This is the oil-tight body of a right-angle gearbox. Measure from the centre of the output axis.

- Output bearings: 120 mm outside, 68 to 91 mm each side; seals 120 mm, 102 to 114 mm.
- Countershaft: parallel, 107.6 mm towards the motor and 23 mm lower; bearing cups 52 mm, backs 85 mm each side.
- Bevel pinion carrier: joint 234 mm towards the motor, spigot 130 mm on an axis 23 mm below the output; M10 screws at (±60, 88), (±77, -42), (±61, -94) mm across and up.
- Wheels to put in: 184.7 mm diameter by 63 mm long, and 130.6 mm diameter by 52.4 mm.
- Oil fittings, all with taper threads: a breather and four plugs M16 x 1.5, and a level plug M30 x 1.5.

Couplings start 117 mm each side. Machines bolt on below, above, at the end, or round either output shaft, within 270 mm of height. Loads: 900 N m, and 10 kN radial 167 mm from centre. Halls are dusty and wet. We need 1,500 a year.

The shafts need bores in line, and the wheels need a way in. I keep the body in one piece and leave the motor end open with a mouth 92 x 192 mm, which passes the 184.7 mm wheel.

Sand-cast iron gives the cored room, bearing bosses and feet in one casting. Walls are 9.5 mm, and 12 mm at the sides where the bearings sit. Patterns have at least 1° of draft, and machined faces carry 3 mm of stock.

The output bore runs at 120 mm through both walls, so one pass cuts both seats. The countershaft bore is 52 mm, open on the far side and blind on the near one, which saves a cap and a leak path.

Feet above, below and at the end have 14 mm holes for M12 bolts, with pockets in the side walls for access. Each output side has a ring face with a 135 mm spigot and four M10 threads on 160 mm, in lobes that leave the rest of the ring smaller.

CAD program (build123d, mm):

```python
"""Main housing."""

from collections import namedtuple
from math import radians, sqrt, tan
from build123d import *

DRAFT = 1  # the least on the walls of the patterns
LEAN = tan(radians(DRAFT))
STOCK = 3  # on machined faces
WALL, SIDE_WALL = 9.5, 12
CAST_R = 4
BREAK = 0.5  # edge break round the machined faces and at the mouths of the holes
AXIS_H, END_PAD_X = 120, 128  # to the machined pads
BODY_H, END_X, SIDE_Y = 116.5, 122.5, 99.5
SHOULDER_X, NOSE_X, NOSE_Y, NOSE_TOP = -211, -234, 91, 104
FOOT_Y, FOOT_T, FOOT_RAMP = 108.5, 13, 16
FRONT_PAD, REAR_PAD, END_PAD = (-127, -69), (66, 119), (61, 112)
FOOT_HOLE, FOOT_HOLE_X, FOOT_HOLE_Y, FOOT_HOLE_Z = 14, 97.5, 90, 85  # for M12 bolts
POCKET_X, POCKET_BACK, POCKET_Z, POCKET_CORNER, POCKET_DEPTH, POCKET_TAPER = 66.5, 130, 59, 22, 27, 20
RING_D, LOBE_D, LOBE_W, RING_Y, RING_PCD = 165, 188, 64, 112.5, 160
SPIGOT_D, SPIGOT_Y, SEAL_LEAD, RING_THREAD_L = 135, 116, 2, 15
ROOM_X, ROOM_Y, BOSS_Y, BOSS_WALL = -204, 63, 67, 13  # gear room, between the bolt pockets and between the bearing bosses
MOUTH_W, MOUTH_H, MOUTH_Z, MOUTH_R = 92, 192, -5, 20  # the wheels go in here
REGISTER_SEAT_D, REGISTER_SEAT_L = 130, 9  # bored across the mouth; it centres the bevel pinion's carrier
COUNTER_BOSS_D, CAGE_ROOM_D, CAGE_ROOM = 72, 44, 4  # round the far countershaft bore; for cage and puller behind the near cup
PORT_D = 16
SIGHT_D = 30
PLUG_L = 10
VENT, VENT_Y, VENT_WELL_D = (-180, 84), 89, 36  # x, z; the breather stands in a well of the far wall
SIGHT = (-172, 17)  # x, z; its lower edge is the oil level, and it looks onto the bevel wheel's teeth
SIDE_PORTS, END_PORTS, NECK_PORT = [(-180, -95), (101, -40)], [(-76, 10), (76, -10)], (70, -12)  # x, z; y, z; the last port isn't in this housing
INPUT_Z = 17
NECK = [(29, -53, 62), (41, -34, 42)]
SCREW_D = 10
SCREW_PITCH = 1.5
THREAD_L = 18
PLATE_SCREWS = [(s * y, z) for y, z in [(60, 88), (77, -42), (61, -94)] for s in (-1, 1)]  # sunk heads
FIRST_CENTRES, FINAL_CENTRES = 40, 110
COUNTER_Z = INPUT_Z - FIRST_CENTRES
COUNTER_X = -sqrt(FINAL_CENTRES**2 - COUNTER_Z**2)
Ring = namedtuple("Ring", "bore outside width")
Taper = namedtuple("Taper", "bore outside width cone cup")
Clip = namedtuple("Clip", "seat groove thick slot band lug hole gap")
OUTPUT_BEARING = Ring(65, 120, 23)
COUNTER_BEARING = Taper(25, 52, 19.25, 18, 16)
SHIM_T = 1  # DIN 988; each is chosen to the measured play and all are drawn alike
COUNTER_CLIP, OUTPUT_CLIP = Clip(52, 55, 2, 2.15, 4.7, 6.7, 2.5, 7.6), Clip(120, 124, 4, 4.15, 9.7, 11, 4, 14)  # DIN 472
EDGE = 1


def groove_span(clip, face, way=1):
    """The ends of a groove whose circlip lies on a shim's face and bears on the wall beyond it, so that no play is left."""
    wall = face + way * clip.thick
    return sorted((wall - way * clip.slot, wall))


COUNTER_CUP_Z = 85
OUTPUT_BEARING_Z = 68
OUTPUT_CLIP_Z = OUTPUT_BEARING_Z + OUTPUT_BEARING.width + SHIM_T
OUTPUT_FLOAT = 0.15  # end play, shimmed to a dial gauge on the shaft's end; the grooves' walls can't pinch the ball bearings and need no close tolerance
COUNTER_GROOVE, OUTPUT_GROOVE = groove_span(COUNTER_CLIP, COUNTER_CUP_Z + SHIM_T), groove_span(OUTPUT_CLIP, OUTPUT_CLIP_Z + OUTPUT_FLOAT / 2)
UP = (Align.CENTER, Align.CENTER, Align.MIN)
ALONG_X, ALONG_Y = Rot(0, 90, 0), Rot(-90, 0, 0)
PINION_AXIS = Pos(0, 0, COUNTER_Z) * ALONG_X
VENT_AT, SIGHT_AT, NECK_PORT_AT = (Pos(x, y, z) * ALONG_Y for (x, z), y in [(VENT, VENT_Y), (SIGHT, SIDE_Y), (NECK_PORT, NECK[1][0])])
PLUGS_AT = [Pos(x, SIDE_Y, z) * ALONG_Y for x, z in SIDE_PORTS] + [Pos(END_X - abs(y) * LEAN, y, z) * ALONG_X for y, z in END_PORTS]


def revolved(outline):
    """A solid about z from its half section: (r, z), or (r, z, radius) at a rounded corner."""
    with BuildPart() as part:
        with BuildSketch(Plane.XZ) as section:
            Polygon(*[p[:2] for p in outline], align=None)
            for r, z, radius in [p for p in outline if len(p) == 3]:
                fillet(section.vertices().sort_by_distance((r, z, 0))[0], radius)
        revolve(axis=Axis.Z)
    return part.part


def closed(outline):
    return [(0, outline[0][1]), *outline, (0, outline[-1][1])]


def rod(d, z0, z1):
    return revolved(closed([(d / 2, z0), (d / 2, z1)]))


def tapped(depth=THREAD_L, d=SCREW_D, pitch=SCREW_PITCH):
    """A blind tapped hole that runs down from z = 0."""
    core, drilled = (d - pitch) / 2, depth + 3 * pitch
    return revolved([(0, 0), (d / 2 + BREAK, 0), (d / 2, -BREAK), (d / 2, -depth), (core, -depth), (core, -drilled), (0, -drilled - core * tan(radians(20)))])


def port(d, wall):
    """A countersunk hole through the wall that lies under z = 0."""
    return revolved(closed([(d / 2, -wall - 2), (d / 2, -BREAK), (d / 2 + 2 * BREAK, BREAK)]))


def rims(part, axis, *levels):
    """The outer edges of the faces that lie across an axis at these levels."""
    faces = part.faces().filter_by(axis)
    return [edge for at in levels for face in faces.filter_by_position(axis, at - 0.01, at + 0.01) for edge in face.outer_wire().edges()]


def pocket_outlines(grow=0):
    """The four bolt pockets in a side wall."""
    x, z, corner, out = POCKET_X - grow, POCKET_Z - grow, POCKET_CORNER + grow / 2, 160
    with BuildSketch() as pockets:
        for side, back in (-1, POCKET_BACK + grow), (1, out):
            Polygon(*[(side * u, v) for u, v in [(x, out), (x, z + corner), (x + corner, z), (back, z), (back, out)]][::side], align=None)
        mirror(about=Plane.XZ)
    return pockets.sketch


def foot(pad, limit, body, face):
    """Near half of a foot that faces +z: a raised pad on a ledge that stands out from the side wall."""
    start, end = pad[0] - FOOT_RAMP + 1, min(pad[1] + FOOT_RAMP - 1, limit)
    under, top = face - FOOT_T - SIDE_Y * LEAN, face + STOCK + FOOT_Y * LEAN
    with BuildPart() as part:
        with BuildSketch(Plane.XZ):
            Polygon((start - 4, under), (min(end + 4, limit), under), (min(end + 4, limit), body), (pad[1], body), (pad[1], top), (pad[0], top),
                    (pad[0], body), (start - 4, body), align=None)
        extrude(amount=FOOT_Y)
        draft(part.faces().filter_by(Axis.Y, reverse=True), Plane.XZ, DRAFT)
        with BuildSketch():
            for x, way in [(start, 1)] + [(end, -1)] * (end < limit):
                Polygon(*[(x + way * u, -y) for u, y in [(-5, SIDE_Y), (-5, FOOT_Y), (FOOT_RAMP, FOOT_Y), (0, SIDE_Y)]][::way], align=None)
        extrude(amount=2 * face, mode=Mode.SUBTRACT)
    return part.part


def housing_form():
    """The outside of the main housing as cast, parted at y = 0."""
    nose = NOSE_X - STOCK - SIDE_Y * LEAN
    with BuildPart() as form:
        with BuildSketch(Plane.XZ):
            Polygon((nose, -BODY_H), (END_X, -BODY_H), (END_X, BODY_H), (SHOULDER_X, BODY_H), (nose, NOSE_TOP - 2.5), align=None)
        extrude(amount=SIDE_Y)
        draft(form.faces().filter_by(Axis.Y, reverse=True), Plane.XZ, DRAFT)
        with BuildSketch():
            Polygon((SHOULDER_X, -SIDE_Y), (2 * NOSE_X - SHOULDER_X, SIDE_Y - 2 * NOSE_Y), (2 * NOSE_X - SHOULDER_X, -SIDE_Y), align=None)
        extrude(amount=AXIS_H, both=True, mode=Mode.SUBTRACT)
        with BuildPart(mode=Mode.SUBTRACT) as pockets:
            with BuildSketch(Plane.XZ.offset(SIDE_Y)):
                add(pocket_outlines())
            extrude(amount=-POCKET_DEPTH, taper=POCKET_TAPER)
            fillet(pockets.edges().filter_by(lambda edge: edge.center().Y > 1 - SIDE_Y), CAST_R - 1)
        feet = [foot(pad, END_X, BODY_H, AXIS_H) for pad in (FRONT_PAD, REAR_PAD)]
        feet.append(foot(END_PAD, BODY_H, END_X, END_PAD_X).rotate(Axis.Y, 90))
        add(feet + [part.mirror(Plane.XY) for part in feet])
        with BuildSketch(Plane.XZ.offset(SIDE_Y)) as ring:
            Circle(LOBE_D / 2)
            with GridLocations(LOBE_D, LOBE_D, 2, 2):
                Rectangle(LOBE_D - LOBE_W, LOBE_D - LOBE_W, mode=Mode.SUBTRACT)
            Circle(RING_D / 2)
            fillet(ring.vertices(), 2)
        extrude(amount=RING_Y + STOCK - SIDE_Y, taper=2 * DRAFT)
        with BuildSketch(Plane.XZ.offset(RING_Y + STOCK)):
            Circle(SPIGOT_D / 2 + STOCK)
        extrude(amount=SPIGOT_Y - RING_Y, taper=2 * DRAFT)
        mirror(about=Plane.XZ)
        with Locations(Pos(COUNTER_X, SIDE_Y, COUNTER_Z) * ALONG_Y):
            Cone(COUNTER_BOSS_D / 2, COUNTER_BOSS_D / 2 - 1, RING_Y + STOCK - SIDE_Y, align=UP)
        with Locations(VENT_AT):
            Cone(VENT_WELL_D / 2 - 2, VENT_WELL_D / 2, SIDE_Y - VENT_Y, align=UP, mode=Mode.SUBTRACT)
    return form.part


def housing_core(prints=0):
    """The room in the main housing with its openings."""
    height, end = BODY_H - WALL, END_X - WALL
    with BuildPart() as core:
        with BuildSketch(Plane.XZ) as room:
            Polygon((ROOM_X, -height), (end, -height), (end, height), (ROOM_X, height), align=None)
            fillet(room.vertices(), 2 * CAST_R)
        extrude(amount=SIDE_Y - SIDE_WALL, taper=DRAFT)
        with BuildSketch(Plane.XZ.offset(BOSS_Y)) as bosses:
            add(pocket_outlines(WALL - 1))
            Circle(OUTPUT_BEARING.outside / 2 + BOSS_WALL)
            with Locations((COUNTER_X, COUNTER_Z)):
                Circle(COUNTER_BEARING.outside / 2 + BOSS_WALL)
                Rectangle(COUNTER_X + POCKET_BACK + WALL - 1, POCKET_Z, align=Align.MAX)  # ties this boss to the pocket below
            fillet(bosses.vertices(), CAST_R + 1)
        extrude(amount=SIDE_Y - BOSS_Y, taper=-2 * DRAFT, mode=Mode.SUBTRACT)
        fillet(core.edges().group_by(Axis.Y)[0], CAST_R - 1)
        with BuildSketch(Plane.XZ.offset(BOSS_Y)) as floors:  # of the bolt pockets
            add(pocket_outlines())
            fillet(floors.vertices(), CAST_R)
        extrude(amount=ROOM_Y - BOSS_Y, taper=2 * DRAFT, mode=Mode.SUBTRACT)
        with BuildSketch(Plane.XZ):
            Circle(OUTPUT_BEARING.outside / 2 - STOCK)
        extrude(amount=SPIGOT_Y + STOCK + prints)
        mirror(about=Plane.XZ)
        with BuildSketch(Plane.XZ.offset(PLUG_L + 1 - VENT_Y)), Locations((VENT[0] - WALL, VENT[1] + WALL)):  # floor of the breather's well
            RectangleRounded(VENT_WELL_D + 4 * WALL, VENT_WELL_D + 4 * WALL, VENT_WELL_D / 2)
        extrude(amount=-2 * SIDE_WALL, taper=-2 * DRAFT, mode=Mode.SUBTRACT)
        with Locations(Plane.XZ), Locations((COUNTER_X, COUNTER_Z)):
            add(rod(CAGE_ROOM_D, -RING_Y - STOCK - prints, COUNTER_CUP_Z + SHIM_T + CAGE_ROOM))
        with BuildSketch(Plane.YZ.offset(ROOM_X + CAST_R)):
            with Locations((0, MOUTH_Z)):
                RectangleRounded(MOUTH_W, MOUTH_H, MOUTH_R)
        extrude(amount=NOSE_X - 2 * STOCK - prints - ROOM_X - CAST_R)
    return core.part


def ring_face(reach, top):
    """What is turned away round an output spigot, as r, y."""
    r = SPIGOT_D / 2
    return [(r, RING_Y), (reach, RING_Y), (reach, top), (r - BREAK, top), (r - BREAK, SPIGOT_Y), (r, SPIGOT_Y - BREAK)]


def counter_bore():
    """The countershaft's two seats as r, y: capped in the far wall and blind in the near one."""
    r = COUNTER_BEARING.outside / 2
    return [(r + EDGE, RING_Y), (r, RING_Y - 2 * EDGE), (r, -COUNTER_CUP_Z - SHIM_T)]


def register_seat():
    """The seat of the bevel pinion carrier's spigot as r, x."""
    r = REGISTER_SEAT_D / 2
    return closed([(r + EDGE, NOSE_X), (r, NOSE_X + EDGE), (r, NOSE_X + REGISTER_SEAT_L)])


bore = OUTPUT_BEARING.outside
with BuildPart() as housing:
    add(housing_form())
    add(housing_core(), mode=Mode.SUBTRACT)
    with Locations((NOSE_X, 0, 0)):  # pads and joint face
        Box(END_PAD_X - NOSE_X, 2 * SPIGOT_Y, 2 * AXIS_H, align=(Align.MIN, Align.CENTER, Align.CENTER), mode=Mode.INTERSECT)
    with BuildPart(mode=Mode.SUBTRACT):
        with Locations(Plane.XZ, Plane.XZ.rotated((0, 0, 180))):  # ring faces, spigots and output bores
            add(revolved(ring_face(LOBE_D, SPIGOT_Y + 1)))
            add(revolved(closed([(bore / 2, 0), (bore / 2, SPIGOT_Y - SEAL_LEAD), (bore / 2 + SEAL_LEAD, SPIGOT_Y)])))
            add(rod(OUTPUT_CLIP.groove, *OUTPUT_GROOVE))
            with Locations((0, 0, RING_Y)), PolarLocations(RING_PCD / 2, 4):
                add(tapped(RING_THREAD_L))
    for axis, *levels in (Axis.X, NOSE_X, END_PAD_X), (Axis.Y, -RING_Y, RING_Y), (Axis.Z, -AXIS_H, AXIS_H):
        chamfer(rims(housing.part, axis, *levels), BREAK)
    with BuildPart(mode=Mode.SUBTRACT):
        with Locations(Pos(COUNTER_X, 0, COUNTER_Z) * ALONG_Y):
            add([revolved(closed(counter_bore())), rod(COUNTER_CLIP.groove, *COUNTER_GROOVE)])
        add(PINION_AXIS * revolved(register_seat()))
        with Locations(Pos(0, 0, AXIS_H), Pos(0, 0, -AXIS_H) * Rot(180, 0, 0)), GridLocations(2 * FOOT_HOLE_X, 2 * FOOT_HOLE_Y, 2, 2):
            add(port(FOOT_HOLE, FOOT_T))
        with Locations(Plane.YZ.offset(END_PAD_X)), GridLocations(2 * FOOT_HOLE_Y, 2 * FOOT_HOLE_Z, 2, 2):
            add(port(FOOT_HOLE, FOOT_T))
        add([SIGHT_AT * port(SIGHT_D, SIDE_WALL), *[at * port(PORT_D, SIDE_WALL) for at in (VENT_AT, *PLUGS_AT)]])
        with Locations(*[Pos(NOSE_X, y, z) * Rot(0, -90, 0) for y, z in PLATE_SCREWS]):
            add(tapped())

result = housing.part
```
